Each drive wheel of our mowing robot bolts to an upright steel plate inside the hull. The plate is 9.5 mm thick and stands 267 mm above the hull's floor. It lies against the hull's side wall and is welded to that wall, the floor and the front wall, but its rear edge, 122 mm behind the axle, is free of any cross wall. Design the brace that holds this edge upright against the floor.

The axle lies 152 mm above the floor. The wheel carries 2 kN, 140 mm outside the hull's side wall. Doubled for bumps, that is 560 Nm tipping the plate's top inward.

A gearbox of 160 mm diameter sits on the axle, so the brace must stay more than 80 mm behind the axle line. The motor's cable passes 200 mm inside the plate. The floor and the plate are weldable structural steel, and the hull is painted after welding. We need 80 a year.

The free edge needs a stiff link to the floor in one plane, and a flat triangle does that with one laser cut and no bend. I use 4.8 mm S355, which welds to the hull and is coated with it.

The foot reaches 110 mm in from the plate, well short of the motor's cable. The upright edge reaches 247 mm above the floor and stops 20 mm below the plate's top.

Suppose the gusset took the whole 560 Nm alone. At axle height it is still 54 mm wide, so the stress is 560,000 / (4.76 x 54² / 6) = 242 MPa, against a yield of 355. At the foot, where 100 mm stands on the floor, it falls to about 71 MPa. The plate and the hull wall share the load, so the real figures are lower.

Both tips end in 15 mm blunt edges instead of points, which would burn away under the weld.

The inner corner is cut off by 10 mm at 45 degrees. The weld between the plate and the floor runs through it, and a square corner would sit on that weld and keep the gusset from seating.

The part in build123d (millimetres):

```python
"""Drive gusset, drawn lying flat: x runs inward from the plate and y up from the floor.

FLOOR and DRIVE_PLATE_TOP are heights above the ground.
"""

from build123d import *

T3 = 3.04
T5 = 4.76
FLOOR = 75
FLOOR_TOP = FLOOR + T3
DRIVE_PLATE_TOP = 345
GUSSET_WIDE = 110
WELD_GAP = 10  # cut off the inner corner, to clear the weld between the plate and the floor


def outline(*corners):
    """A sketch through corners (x, y) or (x, y, radius)."""
    with BuildSketch() as sketch:
        Polygon(*[c[:2] for c in corners], align=None)
        for x, y, radius in (c for c in corners if len(c) > 2):
            fillet(sketch.vertices().sort_by_distance((x, y, 0))[0], radius)
    return sketch.sketch


def pad(sketch, start, end, plane=Plane.XY, mode=Mode.ADD):
    """Extrudes the sketch on plane, from start to end along its normal."""
    extrude(plane.offset(start) * sketch, end - start, dir=plane.z_dir, mode=mode)


high = DRIVE_PLATE_TOP - FLOOR_TOP - 20
with BuildPart() as part:
    pad(outline((WELD_GAP, 0), (GUSSET_WIDE, 0), (GUSSET_WIDE, 15), (15, high), (0, high), (0, WELD_GAP)), -T5 / 2, T5 / 2)

result = part.part
```
